- Sits on a drone's flat top deck and keeps a strapped-on battery from sliding. It shares the pack's 9 N with three other pads.
- Datum: deck centre, x to the aircraft's left, y aft. This pad lies on the -x side.
- The deck's edge is at x = -15 here.
- Two triangular deck windows must stay open. Their sloping edges run from (-11.5, -27) to (-1.7, -15.5) and from (-1.7, 18) to (-11.5, 29.7); the pad lies between them.
- Screw heads 1.65 high stand on the deck nearby, and the pack must not touch them.
- Dust, damp grass, frequent pack changes.
- 5,000 a year.

The pack has to rest on rubber and never on steel, so thickness comes first. At 3 mm the pad stands 1.35 above the 1.65 screw heads. Its share of 9 N on about 365 mm² hardly compresses it.

EPDM sheet grips, stands weather, and comes with adhesive on its back, so the pad needs no fasteners. A steel-rule die cuts it in one stroke. The face has a diamond grain of 0.5 grooves, 0.15 deep at 1.6 pitch. With grain on one side and adhesive on the other, a finished pad can't be turned over, so each hand is a part of its own. One die still cuts both: the sheet goes under it grain up for one hand and grain down for the other.

The outline is 11 wide at most and about 44 long. It stops 0.7 inside the deck's edge, and its slanted ends keep at least 1 mm off the two windows. Corner radii of 1 mm and more leave no sharp point to start peeling.

The part in CadQuery (millimetres):

```python
"""Right front pad."""

import cadquery as cq

PAD_T, GRAIN_PITCH, GRAIN_W, GRAIN_DEPTH = 3, 1.6, 0.5, 0.15  # the pads hold the pack clear of the screw heads
FRONT_PAD = [(5.8, -16.5, 2), (8.8, -22, 1), (14.3, -14.5, 3), (14.3, 18.5, 3), (9, 24, 1.5), (5.8, 18, 3), (5.8, 9, 3), (3.3, 5, 3), (3.3, -2.5, 3), (5.8, -7, 3)]


def pad(corners):
    """Grip rubber, sold with a diamond grain on its face and adhesive on its back."""
    rubber = cq.Workplane("XY").polyline([(x, y) for x, y, _ in corners]).close().extrude(PAD_T)
    for x, y, radius in corners:
        rubber = rubber.edges(cq.selectors.NearestToPointSelector((x, y, PAD_T / 2))).fillet(radius)

    center = rubber.val().Center()
    for angle in (45, -45):
        grain = (
            cq.Workplane("XY", origin=(center.x, center.y, PAD_T - GRAIN_DEPTH))
            .transformed(rotate=(0, 0, angle))
            .rarray(GRAIN_PITCH, GRAIN_PITCH, 27, 1)
            .rect(GRAIN_W, 30 * GRAIN_PITCH)
            .extrude(2 * GRAIN_DEPTH)
        )
        rubber = rubber.cut(grain)
    return rubber


def make_front_pad():
    return pad(FRONT_PAD)


part = make_front_pad()

result = part.mirror("YZ")
```
